Two fingers pinch a pair of these together to free a coil housing. Each pulls one lock pin. Measure along the pin from the housing's middle plane, and upwards from the pin's axis.

- Pin end: 6.08 mm diameter, knurled, from 20.3 to 33.0 mm, to be pressed in.
- Cover: outer face 14.6 mm up, curved to 152.4 mm radius. A slot 10.96 mm wide runs from 11.4 to 33.5 mm.
- Stroke: 8.9 mm towards the middle plane, ended by the slot. The opposite tab, a mirror image, must not be touched.
- A guide block begins at 36.3 mm; the inner cover lies 10.8 mm below the axis.
- Finger force: up to 15 N, with gloves.
- Height: at most 21.4 mm above the cover and 13 mm to each side, to pass a lid.
- Non-magnetic, smooth to wipe. 20 a year.

A finger needs something upright to push, and the pin needs something to hold it, so the piece is a finger plate on a stem. The stem is 10.16 mm wide, with 0.4 mm of room at each side of the slot, and 12.7 mm long. It meets the slot's end after 8.9 mm. The pin presses into a 6.0 mm hole with 0.08 mm of interference and 2 mm of wall beside it.

Outside, the plate is 25.4 mm square and runs 0.6 mm above the cover. At rest it hides the slot. A fin, 6.35 mm thick at the top, rises to 20.9 mm above the cover, within the lid's limit. A hollow curve leads up to it, where a gloved fingertip lies and which wipes clean.

The plate starts 9.1 mm from the middle plane, so 0.5 mm remains between two pinched tabs. It is milled from acetal, from two sides: the fin and its hollow from beside, the stem from below. The pin's hole is drilled from a third, the stem's end.

The part in OpenSCAD (millimetres):

```openscad
// Release tab.

$fn = 96;

IN = 25.4;
SHEET = 0.125 * IN;
TRACK_R = 5.425 * IN;
FRAME_RO = 5.875 * IN;
SPIGOT_D = 6;  // the pin's knurled end, pressed flush into the tab's stem
TAB_Z = 0.36 * IN;
TAB_L = 1 * IN;
TAB_W = 1 * IN;
TAB_H = 0.8 * IN;
TAB_BASE = 0.22 * IN;
TAB_FIN = 0.25 * IN;
SCOOP_FOOT = [0.37 * IN, TAB_BASE];
SCOOP_TOP = [TAB_FIN, 0.6 * IN];
TAB_Y = FRAME_RO + SHEET + 0.6 - TRACK_R;
STEM_Z = 0.8 * IN;
STEM_L = 0.5 * IN;
STEM_W = 0.4 * IN;
STEM_DROP = 0.22 * IN;
eps = 0.01;

// points along an arc, both ends included
function arc(centre, r, from, to) =
    let (n = ceil($fn * abs(to - from) / 360))
    [for (i = [0:n]) let (a = from + (to - from) * i / n) centre + r * [cos(a), sin(a)]];

module tab_profile() {
    // the scoop leaves the base tangentially, so its centre is straight above the foot
    chord = SCOOP_TOP - SCOOP_FOOT;
    scoop_r = (chord * chord) / (2 * chord[1]);
    scoop_centre = SCOOP_FOOT + [0, scoop_r];
    top = SCOOP_TOP - scoop_centre;

    polygon(concat(
        arc([TAB_FIN - SHEET, TAB_H - SHEET], SHEET, 0, 90),
        [[0, TAB_H], [0, 0], [TAB_L, 0], [TAB_L, TAB_BASE]],
        arc(scoop_centre, scoop_r, 270, atan2(top[1], top[0]))  // finger scoop
    ));
}

module tab() {
    translate([0, TAB_Y, TAB_Z])
        rotate([0, -90, 0])
            linear_extrude(TAB_W, center = true)
                tab_profile();
}

module stem() {
    translate([-STEM_W / 2, -STEM_DROP, STEM_Z])
        cube([STEM_W, STEM_DROP + TAB_Y + eps, STEM_L]);
}

module stem_hole() {
    translate([0, 0, STEM_Z - eps])
        cylinder(d = SPIGOT_D, h = STEM_L + 2 * eps);
}

difference() {
    union() {
        tab();
        stem();
    }
    stem_hole();
}
```
